This part holds the right-hand bearing of a cart's driven axle. The datum is the axle's centre and the outer face of two flat uprights to which the part is bolted.

The uprights are 20 mm wide and stand 34 mm in front of and behind the axle. Each has M8 fixings 38 mm above and below it. The bearing is a sealed 6004 (20 x 42 x 12 mm), its inner face 4 mm outboard of the uprights. A spacer of 26 mm diameter runs from its inner ring out to the wheel. The wheel's rim begins 38.5 mm from the uprights, and the fixings have to end before it.

Worst loads: 350 N across the axle, and 215 N along it, outward, which arrives through the bearing. Mud and water get everywhere. One piece a year.

The endwise load pushes outward, so the seat opens toward the uprights and ends in a shoulder on the wheel side. The axle can't push the bearing out, and no circlip is needed.

It is milled from 6061-T6 plate: one part doesn't justify a casting, and aluminium stands the wet. The block is 88 x 96 x 20 mm, which gives 10 mm of metal around each bolt centre. The seat is 16 mm deep, the 4 mm offset plus the bearing's 12, and the last 4 mm form the shoulder. Its 36 mm bore holds the outer ring by 3 mm all round and clears the 26 mm spacer.

The seat is bored to 41.98 mm for a light press, with a 0.5 mm lead-in. Four 8.5 mm holes take the M8 fixings. At 350 N the seat sees 350 / (42 x 12) = 0.7 MPa. With 20 mm of thickness, 18.5 mm remain for washers, nuts and thread ends.

The part in build123d (millimetres):

```python
"""Right housing."""

from build123d import *

M8_HOLE = 8.5
LEAD_IN = 0.5
HOUSING_DX = 34
HOUSING_DZ = 38
HOUSING_T, HOUSING_EDGE, HOUSING_SEAT, SEAT_PRESS = 20, 10, 16, 0.02  # the seats are bored N7
AXLE_BEARING = (20, 27, 42, 12)
UP = (Align.CENTER, Align.CENTER, Align.MIN)
SIDES = (-1, 1)


def holes(plane, centres, diameter):
    with BuildSketch(plane, mode=Mode.PRIVATE) as circles:
        with Locations(*centres):
            Circle(diameter / 2)
    return circles.sketch


RIGHT_SEATS = [(0, AXLE_BEARING[2] - SEAT_PRESS, HOUSING_SEAT, 36, HOUSING_T)]
HOUSING_BOLTS = [(s * HOUSING_DX, s * t * HOUSING_DZ) for s in SIDES for t in SIDES]


def housing(body, seats, mouth, bolts=HOUSING_BOLTS, bolt_hole=M8_HOLE):
    """Drills a body for its bolts and bores its seats, which begin at the depth of the mouth."""
    with BuildPart() as part:
        add(body)
        extrude(holes(Plane.XY, bolts, bolt_hole), amount=HOUSING_T, mode=Mode.SUBTRACT)
        for height, seat, depth, bore, bore_depth in seats:
            with Locations((0, height, mouth)):
                Cylinder(bore / 2, bore_depth - mouth, align=UP, mode=Mode.SUBTRACT)
                Cylinder(seat / 2, depth - mouth, align=UP, mode=Mode.SUBTRACT)
                Cone(seat / 2 + LEAD_IN, seat / 2, LEAD_IN, align=UP, mode=Mode.SUBTRACT)
    return part.part


with BuildPart() as body:
    with BuildSketch():
        RectangleRounded(2 * (HOUSING_DX + HOUSING_EDGE), 2 * (HOUSING_DZ + HOUSING_EDGE), HOUSING_EDGE)
    extrude(amount=HOUSING_T)

result = housing(body.part, RIGHT_SEATS, 0)
```
